A concrete pipe has to be mounted on the swinging cradle of a spray head. Design the piece between them.

- The pipe is steel, 76.2 mm outside and 235 mm long. Its axis runs 101.6 mm above the cradle's flat top, so that the hose coupling at its inlet end clears the cradle.
- The cradle has three 11 mm holes in line under the pipe, at 97, 139 and 181 mm from the inlet end.
- The hose pulls down with 400 N at the inlet, and the jet pushes back along the pipe with 500 N.
- Everything swings in a small circle once a second, and is washed down after each shift.
- The pipe must come off the cradle with ordinary spanners.
- Yearly need: 40.

The distance to bridge is 101.6 − 38.1 = 63.5 mm, which is a stock size of square tube. A 135 mm length of 63.5 × 6.35 mm tube in S355 therefore needs only sawing and drilling. The pipe is welded along its top, and it is zinc plated with the pipe.

Three 11 mm holes in the lower wall, 42 mm apart, match the cradle and take M10 bolts from below. A tapped bar inside the tube gives them their thread, so no spanner has to reach in.

About the middle bolt, the hose gives 400 N × 139 mm and the recoil 500 N × 101.6 mm, together 106 N m. The outer bolts are 84 mm apart and see about 1.3 kN, which is little for M10.

Three 6 mm holes in each side wall, just above the tapped bar, let plating liquid and wash water out between the tube's open ends.

CAD program (CadQuery, mm):

```python
"""Nozzle holder.

The tube stands along z, with the cradle on its -y side; z = 0 is its end toward the inlet, 72 mm from the pipe's inlet end.
HOLDER_SPAN and HOLDER_BOLTS count from a point 123 mm before the pipe's inlet end.
"""

import cadquery as cq

CLEAR = {3: 3.4, 6: 6.6, 8: 9, 10: 11, 12: 13.5, 16: 17.5, 20: 22}  # clearance holes
HOLDER, HOLDER_WALL, HOLDER_SPAN, HOLDER_BOLTS = 63.5, 6.35, (195, 330), (220, 262, 304)
HOLDER_DRAINS, HOLDER_DRAIN_D = (42, 67, 92), 6


def box_tube(size, wall, length):
    """Square tube along z."""
    outside = cq.Workplane("XY").rect(size, size).extrude(length).edges("|Z").fillet(2 * wall)
    bore = size - 2 * wall
    inside = cq.Workplane("XY").rect(bore, bore).extrude(length).edges("|Z").fillet(wall)
    return outside.cut(inside)


def make_nozzle_holder():
    bolts = (
        cq.Workplane("XZ")
        .pushPoints([(0, x - HOLDER_SPAN[0]) for x in HOLDER_BOLTS])
        .circle(CLEAR[10] / 2)
        .extrude(HOLDER)
    )
    drains = (
        cq.Workplane("YZ", origin=(-HOLDER / 2, 0, 0))
        .pushPoints([(-6, z) for z in HOLDER_DRAINS])
        .circle(HOLDER_DRAIN_D / 2)
        .extrude(HOLDER)
    )
    return box_tube(HOLDER, HOLDER_WALL, HOLDER_SPAN[1] - HOLDER_SPAN[0]).cut(bolts).cut(drains)


result = make_nozzle_holder()
```
